- Closes the sloping service opening of a robot's turning housing, over a motor that stands up through it.
- Datum: the seat face, which slopes at 44°; x runs down the slope, y across, z out of the face.
- Seat: x 14 to 400, y ±122, corners R34. Opening: x 46 to 376, y ±96.
- M5 threads at (24, 0), (391, 0) and at x = 62, 167, 272 and 372, y ±113.
- Motor: upright, 130 mm square up to z = 55 (at x = 276), then 112 mm round up to z = 77 (at x = 243).
- Lifting rings stand on both sides; their inner edges are at y ±112, near x = 82, z = 29.
- A soft seal lies between, 0.8 mm thick when squeezed.
- Dust, chips and weld spatter; no load but knocks.
- 400 needed yearly.

The motor stands 77 mm out of the seat, so this is a deep hood and not a lid. Pressing it from sheet would need a deep-drawing tool, which 400 a year won't repay. I cast it in A356 over one core.

The hood is a wedge with an upright back and a level top, and its walls are 4 mm thick. Inside it leaves about 33 mm behind the motor and 80 mm above it. The flanks start at y = ±104 and lean in by 1.5° so that the pattern draws. That leaves about 9 mm to the lifting rings.

The rim is 5 mm thick and faced flat for the seal. Ten M5 screws hold it, at most 105 mm apart along the sides. Each head sits on a 13 mm spot face, 1 mm deep, because a cast surface is too rough to clamp on evenly.

The part in CadQuery (millimetres):

```python
"""Turret cover. Its z = 0 is the faced underside of the rim, which the squeezed seal holds 0.8 mm above the seat face; x and y are the seat's."""

import math
import cadquery as cq

SHOULDER = SHOULDER_X, SHOULDER_Z = 170, 465
DRAFT = math.tan(math.radians(1.5))
STOCK = 3  # on cast faces that are machined
CLEARANCE = {3: 3.4, 4: 4.5, 5: 5.5, 6: 6.6, 8: 9, 10: 11, 12: 13.5, 16: 18}
HEAD_R = 138
SLOPE = 44
HATCH_FROM, HATCH_TO, HATCH_HALF = 14, 400, 122
HOOD_TOP, HOOD_BACK, HOOD_HALF, HOOD_CORNER, HOOD_WALL, HOOD_RIM = 539, -202, 104, 52, 4, 5

HATCH = (
    cq.Location((SHOULDER_X, 0, SHOULDER_Z))
    * cq.Location((0, 0, 0), (0, 1, 0), -SLOPE)
    * cq.Location((0, 0, 0), (0, 0, 1), 180)
    * cq.Location((0, 0, HEAD_R + 3))
)
HATCH_MIDDLE = (HATCH_FROM + HATCH_TO) / 2
HATCH_LENGTH = HATCH_TO - HATCH_FROM
HATCH_SCREWS = [(HATCH_FROM + 10, 0), (HATCH_TO - 9, 0), *[(x, way * (HATCH_HALF - 9)) for x in (62, 167, 272, 372) for way in (-1, 1)]]


def hood_dome(wall):
    """The turret cover's dome in the hatch's frame, or with a wall the room in it."""
    wedge = (
        cq.Workplane("XZ")
        .polyline([(HOOD_BACK + wall, 200), (200, HOOD_TOP - wall), (HOOD_BACK + wall, HOOD_TOP - wall)])
        .close()
        .extrude(HOOD_HALF + 10, both=True)
        .edges("<X and >Z")
        .fillet(HOOD_CORNER - wall)
    )
    foot = -STOCK - 1 if wall else 1
    flanks = (
        cq.Workplane("YZ")
        .polyline([(way * (HOOD_HALF - wall - DRAFT * z), z) for way, z in ((-1, foot), (1, foot), (1, 220), (-1, 220))])
        .close()
        .extrude(600, both=True)
    )
    return (
        cq.Workplane(obj=wedge.val().moved(HATCH.inverse))
        .intersect(flanks)
        .faces("<Y or >Y")
        .edges()
        .filter(lambda edge: edge.Center().z > 10)
        .fillet(20 - wall)
    )


# the casting
hood = (
    cq.Workplane("XY", origin=(HATCH_MIDDLE, 0, -STOCK))
    .sketch()
    .rect(HATCH_LENGTH, 2 * HATCH_HALF)
    .vertices()
    .fillet(34)
    .finalize()
    .extrude(STOCK + HOOD_RIM, taper=math.degrees(math.atan(0.4 / (STOCK + HOOD_RIM))))
    .union(hood_dome(0))
    # where the dome meets the rim
    .edges(cq.selectors.BoxSelector((40, -105, HOOD_RIM - 0.1), (380, 105, HOOD_RIM + 0.1)))
    .fillet(2)
    .cut(hood_dome(HOOD_WALL))
)

# the faced underside and the screw holes
hood = (
    hood.copyWorkplane(cq.Workplane("XY", origin=(HATCH_MIDDLE, 0, 0)))
    .rect(HATCH_LENGTH + 2, 2 * HATCH_HALF + 2)
    .cutBlind(-12)
    .copyWorkplane(cq.Workplane("XY", origin=(0, 0, HOOD_RIM)))
    .pushPoints(HATCH_SCREWS)
    .cboreHole(CLEARANCE[5], 13, 1)
)

result = hood
```
